- Closes the rear end of a rover's hull and carries the rear wheel arch. One a year.
- Datum: hull centre line, heights above ground.
- Hull tub, 2 mm sheet: inside floor at 288; sides rise at 48° from outer corners at ±147, height 286. Its top lips leave ±266 free. The deck's underside is at 463.
- Fastening line to tub and deck: 16 forward of the hull's end face, with M4 deck screws at ±120.
- Arch: three M6 screws at (0, 306) and (±150, 432), through spacers with 10 mm spigots, 2.5 long.
- Two cables with 20 mm plugs pass at (±42, 420), in grommets for a 30 mm hole.
- M5 screws come up through the floor at ±75; one is the earth stud.
- Loads: 1.2 kN in or out at the lower arch screw; 0.7 kN at each upper one in a skid turn.
- Dry, dusty, indoors.

The arch pushes and pulls square to this wall, so the sheet needs stiff edges close to the screws. I cut it from 3 mm 5052, which folds without cracking at a 4 mm inside radius, and bend up four flanges. They lie on the floor, both sides and the deck, and reach 26 mm into the hull, so the fastening line at 16 falls on their flat part.

The lower arch hole's centre sits 11 mm above the start of the floor bend, where the flange backs the 1.2 kN. The three arch holes are 10.2 mm, which leaves room for adhesive round the spigots.

The top flange is 524 mm long and lies between the tub's lips. Just below them the web is 576 mm wide, so the piece slides in from the hull's open end, not from above. The rivet and floor-screw holes are drilled with the piece clamped in the tub, so bending errors don't matter. Two holes in the top flange take M4 clinch nuts for the deck.

The part in CadQuery (millimetres):

```python
"""Rear bulkhead. x runs across from the hull's centre line, to the right as seen from inside the hull; y is the height above ground; z runs forward from the hull's end face."""

import math
import cadquery as cq

BELLY_Z = 286
DECK_Z = 465
PIVOT_Z = 427
PLATE = 3  # arches, rings, bulkheads and frame plates
SKIN = 2  # hull, deck and channels
CLEAR = {3: 3.4, 4: 4.5, 5: 5.5, 6: 6.6}  # clearance holes by thread
CLINCH = {4: (5.4, 7.9, 2), 5: (6.4, 8.7, 2), 6: (8.75, 11.05, 4)}  # self-clinching nuts by thread: hole, body, height
RIVET_HOLE = 3.3
KEEL_X, KEEL_Z = 147, 294
CHANNEL_RIVET = 12
TAB_PLAY = 0.2
STOP_R = PIVOT_Z - KEEL_Z - CHANNEL_RIVET
REAR_TIE = (150, 432)
GAP_SPIGOT = (10, 2.5)
CABLE_PORT = (42, 420)
BULKHEAD_GROMMET = (30, 24, PLATE)
HULL_SLOPE = 48
TUB_FLANGE_X = 266
BULKHEAD_R, BULKHEAD_LEG, BULKHEAD_RIVET, SIDE_FLANGE = 4, 19, 16, 170
BELLY_RIVETS, SIDE_RIVETS = (-110, -55, 0, 55, 110), (25, 70, 115, 160)
BELLY_SCREW_X = 75  # two screws at the rear bulkhead; the right one is the earth stud
BULKHEAD_SCREW_X = 120
SIDES = (-1, 1)


def sin(degrees):
    return math.sin(math.radians(degrees))


def cos(degrees):
    return math.cos(math.radians(degrees))


def tan(degrees):
    return math.tan(math.radians(degrees))


def both(points):
    """Points on the right, and their mirror images on the left."""
    return [(side * x, y) for side in SIDES for x, y in points]


def fold(middle, outward, width):
    """A bend and its flange, on the plate's edge around middle; outward points away from the plate."""
    r_in, r_out = BULKHEAD_R, BULKHEAD_R + PLATE
    plane = cq.Plane(
        origin=(*middle, 0),
        xDir=(*outward, 0),
        normal=(outward[1], -outward[0], 0),
    )
    return (
        cq.Workplane(plane)
        .moveTo(0, 0)
        .threePointArc((r_out * sin(45), r_out - r_out * cos(45)), (r_out, r_out))
        .lineTo(r_out, r_out + BULKHEAD_LEG)
        .lineTo(r_in, r_out + BULKHEAD_LEG)
        .lineTo(r_in, r_out)
        .threePointArc((r_in * sin(45), r_out - r_in * cos(45)), (0, PLATE))
        .close()
        .extrude(width / 2, both=True)
    )


STOP_AT = (0, PIVOT_Z - STOP_R)
REAR_TIES = both([REAR_TIE])

inset = SKIN + PLATE + BULKHEAD_R
low, high = BELLY_Z + inset, DECK_Z - inset
foot, run = KEEL_X - inset * tan(HULL_SLOPE / 2), (high - low) / sin(HULL_SLOPE)
head = foot + run * cos(HULL_SLOPE)

bulkhead = (
    cq.Workplane("XY")
    .polyline([(-foot, low), (foot, low), (head, high), (-head, high)])
    .close()
    .extrude(PLATE)
)
bulkhead = (
    bulkhead.pushPoints(both([CABLE_PORT]))
    .circle(BULKHEAD_GROMMET[0] / 2)
    .cutThruAll()
)
bulkhead = (
    bulkhead.pushPoints([STOP_AT, *REAR_TIES])
    .circle((GAP_SPIGOT[0] + TAB_PLAY) / 2)
    .cutThruAll()
)

# flanges
bulkhead = bulkhead.union(fold((0, low), (0, -1), 2 * foot - 6))
bulkhead = bulkhead.union(fold((0, high), (0, 1), 2 * TUB_FLANGE_X - 8))
for side in SIDES:
    s = SIDE_FLANGE / 2 + 3
    middle = (side * (foot + s * cos(HULL_SLOPE)), low + s * sin(HULL_SLOPE))
    outward = (side * sin(HULL_SLOPE), -cos(HULL_SLOPE))
    bulkhead = bulkhead.union(fold(middle, outward, SIDE_FLANGE))

# rivet and screw holes, from the outside of the hull inwards
depth = SKIN + PLATE
belly = cq.Workplane("XZ", origin=(0, BELLY_Z, 0))
deck = cq.Workplane("XZ", origin=(0, DECK_Z, 0))
bulkhead = bulkhead.cut(
    belly.pushPoints([(x, BULKHEAD_RIVET) for x in BELLY_RIVETS])
    .circle(RIVET_HOLE / 2)
    .extrude(-depth)
)
bulkhead = bulkhead.cut(
    belly.pushPoints(both([(BELLY_SCREW_X, BULKHEAD_RIVET)]))
    .circle(CLEAR[5] / 2)
    .extrude(-depth)
)
bulkhead = bulkhead.cut(
    deck.pushPoints(both([(BULKHEAD_SCREW_X, BULKHEAD_RIVET)]))
    .circle(CLINCH[4][0] / 2)
    .extrude(depth)
)
for side in SIDES:
    hull_side = cq.Plane(
        origin=(side * KEEL_X, BELLY_Z, BULKHEAD_RIVET),
        xDir=(side * cos(HULL_SLOPE), sin(HULL_SLOPE), 0),
        normal=(side * sin(HULL_SLOPE), -cos(HULL_SLOPE), 0),
    )
    bulkhead = bulkhead.cut(
        cq.Workplane(hull_side)
        .pushPoints([(s, 0) for s in SIDE_RIVETS])
        .circle(RIVET_HOLE / 2)
        .extrude(-depth)
    )

result = bulkhead
```
